A welding station stands on a welded base frame. This member runs from front to back along each side, once at the bottom and once at the top.

Measured from its front end:
- It ends 1,194.5 mm back, flush with the inside of the rear skin.
- Corner posts 63.5 mm square meet it at 31.75 and 1,162.7 mm.
- Cross members 63.5 mm square butt against its inner side, the rearmost at 1,162.7 mm.
- Pads, skins and posts are welded to it.

The worst case is a top member: 2,100 N from gantry and table, taken at mid-length between the posts. It may sag by 1 mm at most. Indoor workshop, painted with the frame. 600 a year.

The posts and cross members are 63.5 mm square, so a square tube of the same size lets every joint close flush, with flat faces for pads and skins. I take S235 box tube with a 3 mm wall. It welds readily and comes as stock.

The posts are 1,131 mm apart. Taken as a simple span, 2,100 N at the middle gives 2,100 x 1,131 / 4 = 594 N m. The section modulus is about 13,500 mm³, so the stress is 44 MPa, against a yield of 235. The sag is about 0.7 mm, which is what uses up the allowance, not strength.

The piece is sawn square at both ends, 1,194.5 mm long, and has no holes. Screws find their threads in welded pads, because a 3 mm wall is too thin for a full M6 thread. Top and bottom, left and right therefore share one piece and one saw stop.

CAD program (OpenSCAD, mm):

```openscad
// Side rail. It lies along y with its front end at y = 104; y = 0 is the front of the station.

$fn = 96;

SHEET = 1.52;
TUBE = 63.5;
TUBE_WALL = 3;
TUBE_R = 4.5;
DEPTH = 1300;
FRAME_FRONT = 104;
FRAME_BACK = DEPTH - SHEET;
EPS = 0.01;

module centred(size, radius = 0) {
    offset(r = radius)
        square([size[0] - 2 * radius, size[1] - 2 * radius], center = true);
}

// Extrudes a sketch drawn in x and z.
module along_y(y0, y1) {
    translate([0, y1, 0])
        rotate([90, 0, 0])
            linear_extrude(height = y1 - y0)
                children();
}

module square_tube(start, end, side = TUBE, wall = TUBE_WALL, radius = TUBE_R) {
    difference() {
        along_y(start, end)
            centred([side, side], radius);
        along_y(start - EPS, end + EPS)
            centred([side - 2 * wall, side - 2 * wall], radius - wall);
    }
}

square_tube(FRAME_FRONT, FRAME_BACK);
```
